Ailerons and rudder are foam, and a push rod pulls on a horn glued to one face of each. A screw from the other face holds the horn; this part goes under the screw's head so that it doesn't sink into the foam.

Measure x aft from the hinge line. The screw is a 2.2 mm tapping screw at x 14, square to the horn's face, with a head 4.2 across and 1.83 high. The surface tapers: its two faces close by 14 to 16 degrees towards the trailing edge. At the screw the thinnest surface measures 12 mm, and the horn's post fills 8.5 of that. The post's hole, 5.6 mm across, runs right through the foam. The outside should be left smooth for the air.

The rod pulls 20 N, 12 mm off the skin, and the horn rocks about an edge 8 mm from the screw, so the screw sees 30 N. Sun, rain, frost. Three an aircraft, 6,000 a year.

The screw is square to one face and the part must lie flush with the other, so it has to be a wedge. At this number I mould it, in glass-filled nylon, which holds a thin seat under a screw head without creeping much.

It reaches from x 8 to 21 and is 20 mm wide, about 230 mm² on the foam after the post's hole. 30 N over that is 0.13 MPa, little enough for foam. It is 4.3 mm thick towards the hinge and 1.3 mm behind, a slope of 13 degrees, within about 3 degrees of the taper on all three surfaces.

At the screw it is 2.9 mm thick, less than the 3.5 mm that the thinnest surface leaves beyond the horn's post. A 4.8 mm counterbore sinks the head and leaves 1.2 mm under it, so at the screw's axis the head ends within about 0.1 mm of the skin. The skin slopes and the head doesn't, so the rear of the head stands about 0.4 mm proud, which matters little to the air so near the trailing edge. The screw's hole is 2.4 mm. The flat side faces the foam and is the mould's parting.

CAD program (CadQuery, mm):

```python
"""Horn backing plate."""

import cadquery as cq

DRAFT = 1.0
HORN_POST = 14
BACKING = (8, 21, 20, 1.3, 4.3)
CLEAR = 2.4

start, end, wide, thin, thick = BACKING

outline = cq.Sketch().rect(end - start, wide).vertices().fillet(2)
slope = (
    cq.Workplane("XZ")
    .polyline([(start, thick), (end, thin), (end, thick)])
    .close()
    .extrude(wide, both=True)
)

plate = (
    cq.Workplane("XY", origin=((start + end) / 2, 0, 0))
    .placeSketch(outline)
    .extrude(thick, taper=DRAFT)
    .cut(slope)
    .copyWorkplane(cq.Workplane("XY", origin=(HORN_POST, 0, thick)))
    .cboreHole(CLEAR, 2 * 2.4, thick - 1.2)
)

result = plate
```
